In this body a blown-in screw meets the driving bit. Datum: spindle axis, at the height of the jaw pivots; z up, in mm.
- Bit: 5 mm blade, turning at 3,000 rpm, guided here on the axis.
- Screws: M4, 8 to 12 long, 7 mm head. They arrive from the front through a tube 9.5 outside, 7.3 inside, at 25° to the axis, meeting it at z −16. Blow air at 3 bar must escape.
- Above: nose tube with an M10 × 1 thread 12 deep; its end face is at z 23. The body is unscrewed at each bit change and must return to the same height.
- Two jaws on 2.5 mm pins at x ±10, with forks 6.1 wide; they close below z −25.6. Springs, 5.8 outside, push them outwards at z 8.5 with 28 to 52 N each.
- Three million screws; 400 a year.

Bit and screws rub in the same piece, so it needs a hard skin over a tough core: 16MnCr5, milled with a turned neck, brazed to the inlet tube and then case-hardened.

The bit runs in a 5.2 mm bore, with no separate bush. The screw's way is 7.5 mm, wider than the tube's 7.3 mm, so the head meets no ledge. Two 4 mm vents at the rear let the air out.

The body is 13 mm wide. Spring pockets 3 mm deep leave 0.9 mm to the bit's bore. Below z −11 it tapers to 9.2 mm at z −24, which lets the jaws close under it and leaves 0.85 mm beside the screw's way.

Lugs 5.9 mm thick fill the jaws' forks with 0.1 mm on each side. The 12 mm neck ends in a shoulder at z 23. The thread pulls this against the tube's end, so the height returns by itself.

CAD program (CadQuery, mm):

```python
"""Nose body. The bit comes down the middle and the screw down the inlet; a lug on each side carries a jaw."""

import math
import cadquery as cq

LEAD = 0.5  # lead-in chamfer
CHAMFER = 0.3  # the same on small ends, and at the mouth of a fit
POINT = math.tan(math.radians(31))  # height of a 118 degree drill point for each mm of radius
BIT_D = 5
PIVOT_X = 10
PIVOT_D = 2.5
NECK_D, NECK_TOP, NECK_THREAD, NECK_PITCH, NECK_THREAD_L, NECK_RELIEF = 12, 23, 10, 1, 10, 8.4
BODY_W, BODY_TOP, BODY_WAIST, BODY_END, BODY_END_W, BODY_END_REAR = 13, 13, -11, -24, 9.2, 4.8
SCREW_BORE = 7.5
JUNCTION = -16
BIT_BORE = BIT_D + 0.2  # hardened; it guides the blade, which is no ground journal
VENT_D, VENTS = 4, (1, -5)  # let the blow air out at the rear, over the screw's head
INLET_ANGLE = 25
INLET_D = 9.5
INLET_FOOT = 26
INLET_SOCKET = 6
BEAK = 8
SHIELD_W, SHIELD_KNEE, SHIELD_TIP, SHIELD_TIP_R, SHIELD_BEVEL = 11, 16, -3.5, 2, 30
LUG_T, LUG_R, PIVOT_PLAY = 5.9, 2.8, 0.1
JAW_R = 15
JAW_SPRING_AT = 8.5
JAW_SPRING_HOLE = 6.1
JAW_SPRING_SINK = 3

half, slope, bevel = BODY_W / 2, math.radians(INLET_ANGLE), 4


def round_piece(points, plane="XZ"):
    """A round piece about the plane's y axis, from (diameter, height) points."""
    return cq.Workplane(plane).polyline([(d / 2, z) for d, z in points]).close().revolve(360, (0, 0), (0, 1))


def on_inlet(along, front=0):
    """(y, z) of a point so far up the inlet from the junction, and so far in front of its axis."""
    return (
        -front * math.cos(slope) - along * math.sin(slope),
        JUNCTION - front * math.sin(slope) + along * math.cos(slope),
    )


def inlet_plane(front):
    """A plane so far in front of the inlet's axis: x across, y up the inlet."""
    return cq.Plane(origin=(0, *on_inlet(0, front)), xDir=(1, 0, 0), normal=(0, -math.cos(slope), -math.sin(slope)))


def shield(margin=0, back=0):
    """The beak's flat front: two long arcs that run into a round tip. It can be drawn wider and further back."""
    side, tip_r, top = SHIELD_W / 2 + margin, SHIELD_TIP_R + margin, INLET_FOOT + BEAK + margin
    drop = SHIELD_KNEE - SHIELD_TIP
    radius = (side**2 + drop**2 - tip_r**2) / (2 * (side - tip_r))
    turn = math.asin(drop / (radius - tip_r))
    tip = (tip_r * math.cos(turn), SHIELD_TIP - tip_r * math.sin(turn))
    return (
        cq.Workplane(inlet_plane(BEAK - back))
        .moveTo(-side, SHIELD_KNEE)
        .lineTo(-side, top)
        .lineTo(side, top)
        .lineTo(side, SHIELD_KNEE)
        .tangentArcPoint(tip, relative=False)
        .threePointArc((0, SHIELD_TIP - tip_r), (-tip[0], tip[1]))
        .tangentArcPoint((-side, SHIELD_KNEE), relative=False)
        .close()
    )


NECK_END = NECK_TOP + NECK_THREAD_L
NECK_OUTSIDE = [
    (NECK_D, BODY_TOP),
    (NECK_D, NECK_TOP),
    (NECK_RELIEF, NECK_TOP),
    (NECK_RELIEF, NECK_TOP + 2 * NECK_PITCH),
    (NECK_THREAD, NECK_TOP + 2 * NECK_PITCH),
    (NECK_THREAD, NECK_END - 0.7),
    (NECK_THREAD - 1.4, NECK_END),
]

throat = on_inlet(INLET_FOOT, (half - INLET_FOOT * math.sin(slope)) / math.cos(slope))
chin = on_inlet((BODY_END - JUNCTION + BEAK * math.sin(slope)) / math.cos(slope), BEAK)
body = (
    cq.Workplane("YZ")
    .polyline([
        chin,
        (BODY_END_REAR, BODY_END),
        (half, BODY_WAIST),
        (half, BODY_TOP),
        (-half, BODY_TOP),
        throat,
        on_inlet(INLET_FOOT, BEAK),
    ])
    .close()
    .extrude(half, both=True)
)
for side in (-1, 1):
    body = body.cut(
        cq.Workplane("XZ")
        .polyline([(side * half, BODY_WAIST), (side * BODY_END_W / 2, BODY_END), (side * half, BODY_END)])
        .close()
        .extrude(JAW_R, both=True)
    )

# the bevel round the beak
wide = shield(bevel / math.tan(math.radians(SHIELD_BEVEL)), bevel)
beak = cq.Solid.makeLoft([shield().val(), wide.val()], True)
body = body.cut(wide.extrude(bevel + 1).cut(cq.Workplane(obj=beak)))

lugs = cq.Workplane("XZ").slot2D(2 * PIVOT_X + 2 * LUG_R, 2 * LUG_R).extrude(LUG_T / 2, both=True)
neck = round_piece([
    (0, BODY_TOP),
    *NECK_OUTSIDE,
    (BIT_BORE + 2 * LEAD, NECK_END),
    (0, NECK_END - BIT_BORE / 2 - LEAD),
])
body = body.union(lugs).union(neck)

bit_way = cq.Workplane("XY", origin=(0, 0, JUNCTION)).circle(BIT_BORE / 2).extrude(NECK_END - JUNCTION)
screw_end = JUNCTION + 2.5  # it takes away the ledge that the inlet's drill leaves
screw_way = round_piece([
    (0, BODY_END),
    (SCREW_BORE, BODY_END),
    (SCREW_BORE, screw_end),
    (0, screw_end + SCREW_BORE / 2 * POINT),
])
socket_d = INLET_D + 0.1  # the socket has room for the braze
inlet = round_piece(
    [
        (0, INLET_FOOT),
        (socket_d, INLET_FOOT),
        (socket_d, INLET_FOOT - INLET_SOCKET),
        (SCREW_BORE, INLET_FOOT - INLET_SOCKET),
        (SCREW_BORE, 0.5),
        (0, 0.5 - SCREW_BORE / 2 * POINT),
    ],
    inlet_plane(0),
)
body = body.cut(bit_way).cut(screw_way).cut(inlet)

# pivot holes, with the lead-in at the rear
pivot_hole = PIVOT_D + PIVOT_PLAY
body = (
    body.copyWorkplane(cq.Workplane("ZX", origin=(0, LUG_T / 2, 0)))
    .pushPoints([(0, -PIVOT_X), (0, PIVOT_X)])
    .cskHole(pivot_hole, pivot_hole + 2 * CHAMFER, 90, depth=LUG_T)
)

# vents
body = (
    body.copyWorkplane(cq.Workplane("XZ"))
    .pushPoints([(0, z) for z in VENTS])
    .circle(VENT_D / 2)
    .cutBlind(-BODY_W / 2)
)

# pockets for the jaw springs
for side in (-1, 1):
    body = (
        body.copyWorkplane(cq.Workplane("YZ", origin=(side * half, 0, JAW_SPRING_AT)))
        .circle(JAW_SPRING_HOLE / 2)
        .cutBlind(-side * JAW_SPRING_SINK)
    )

result = body
```
